A caged toy of about 22 g flies on this part and its own pitched vanes. Datum: the top face of the drive gear, heights upward.

- Drive: a sleeve 6.3 mm across with two flats 5.6 apart, 4.8 high, on which the part is pressed.
- Turns counter-clockwise seen from above at about 12,000 rpm, and blows upward; in flight the toy is the other way up, with the gear above this part. Torque available: 2.3 mN m.
- A pinion turns beside the sleeve, out to radius 8.8; its top is at 0.
- Cage above: underside at 8.3 at radius 22, 6.2 at 31 and 4.4 at 34. Its wall has bosses in to radius 36.2, to 35.7 below height -0.7 and to 35.1 below -2.8.
- Vanes below stay under -4 out to radius 34.5.
- Moving air and knocks must not bring the blades into the cage.
- It may strike objects in a crash and must not shatter.
- 500,000 a year.

Polypropylene bends where stiffer plastics crack, and a one-piece moulding makes three equal blades cheaply.

The bosses of the cage's wall limit the size, the wider ones first. At 68.6 mm across, the tips keep 1.9 mm from those at radius 36.2, and about 1.5 mm from the wider ones that begin at height -0.7. The blades are about 12 mm wide at mid-span, pitched roughly 20° there and 16° at the tip, and cambered. They are 0.55 mm thick at the edges and about 0.9 in the middle, enough for the melt to fill.

Tip speed is 43 m/s, so centrifugal pull matters. It tries to straighten each blade, and a root set high would lever the tip toward the cage. The roots therefore lie low on the hub, with only 0.7 mm over the pinion. The tips then stay about 2 mm under the cage at rest.

The hub is 8 mm across and 4.8 high. Its bore is 0.05 mm under the sleeve, with matching flats for the torque and a chamfer to start the press.

The model, in FreeCAD:

```python
"""Propeller. Three cambered blades; turning counter-clockwise it blows upward."""

import math
import FreeCAD as App
import Part
from FreeCAD import Vector

DRAFT = 0.6  # degrees
DRIVE_D = 6.3
DRIVE_FLATS = 5.6
DRIVE_PRESS = 0.05
BLADES = 3
PROP_HUB_D = 8
PROP_HUB_H = 4.8
BLADE_T, BLADE_LAND = 0.8, 0.55  # thick enough for the melt to fill
BLADE = [(2.2, -2.2, 2.6, 2.2, 1.2, 0.1), (8, -4.8, 3.4, 3.2, 1, 0.5), (14, -6.6, 4, 3.7, 0.1, 0.9), (20, -7.5, 3.8, 4.1, -0.5, 1.1),
         (26, -7, 3.2, 4.3, -0.5, 1), (30.5, -5.6, 2.5, 3.9, -0.3, 0.7), (34.1, -3.8, 1.9, 3, 0, 0.4)]
SLOPE = math.tan(math.radians(DRAFT))


def drive_section(height, less=0):
    """Round with two flats: it carries the torque from wheel to propeller."""
    flats = DRIVE_FLATS - less
    slab = Part.makeBox(2 * DRIVE_D, flats, height, Vector(-DRIVE_D, -flats / 2, 0))
    return Part.makeCylinder((DRIVE_D - less) / 2, height).common(slab)


def camber_line(row, edge=0, middle=0):
    """Trailing edge, middle and leading edge of a blade section, raised by so much at the edges and in the middle."""
    x, y0, z0, y1, z1, camber = row
    return [Vector(x, y0, z0 + edge),
            Vector(x, (y0 + y1) / 2, (z0 + z1) / 2 - camber + middle),
            Vector(x, y1, z1 + edge)]


def blade():
    cuts = []
    for row in BLADE:
        back, front = (camber_line(row, side * BLADE_LAND / 2, side * (BLADE_T + 0.1) / 2) for side in (1, -1))
        cuts.append(Part.Wire([Part.Arc(*back).toShape(),
                               Part.LineSegment(back[2], front[2]).toShape(),
                               Part.Arc(*front[::-1]).toShape(),
                               Part.LineSegment(front[0], back[0]).toShape()]))
    return Part.makeLoft(cuts, True, False, False, 8)  # solid, smooth, open, up to degree 8


hub = Part.makeCone(PROP_HUB_D / 2, PROP_HUB_D / 2 - SLOPE * PROP_HUB_H, PROP_HUB_H)
wing = blade()
wings = [wing.rotated(Vector(0, 0, 0), Vector(0, 0, 1), i * 360 / BLADES) for i in range(BLADES)]
propeller = hub.multiFuse(wings).removeSplitter()
propeller = propeller.cut(drive_section(PROP_HUB_H, DRIVE_PRESS)).removeSplitter()

# the rim of the drive hole on the underside
rim = [e for e in propeller.Edges
       if all(abs(v.Z) < 1e-5 and math.hypot(v.X, v.Y) < DRIVE_D / 2 for v in e.Vertexes)]
propeller = propeller.makeChamfer(0.25, rim)

result = propeller
Part.show(result)
```
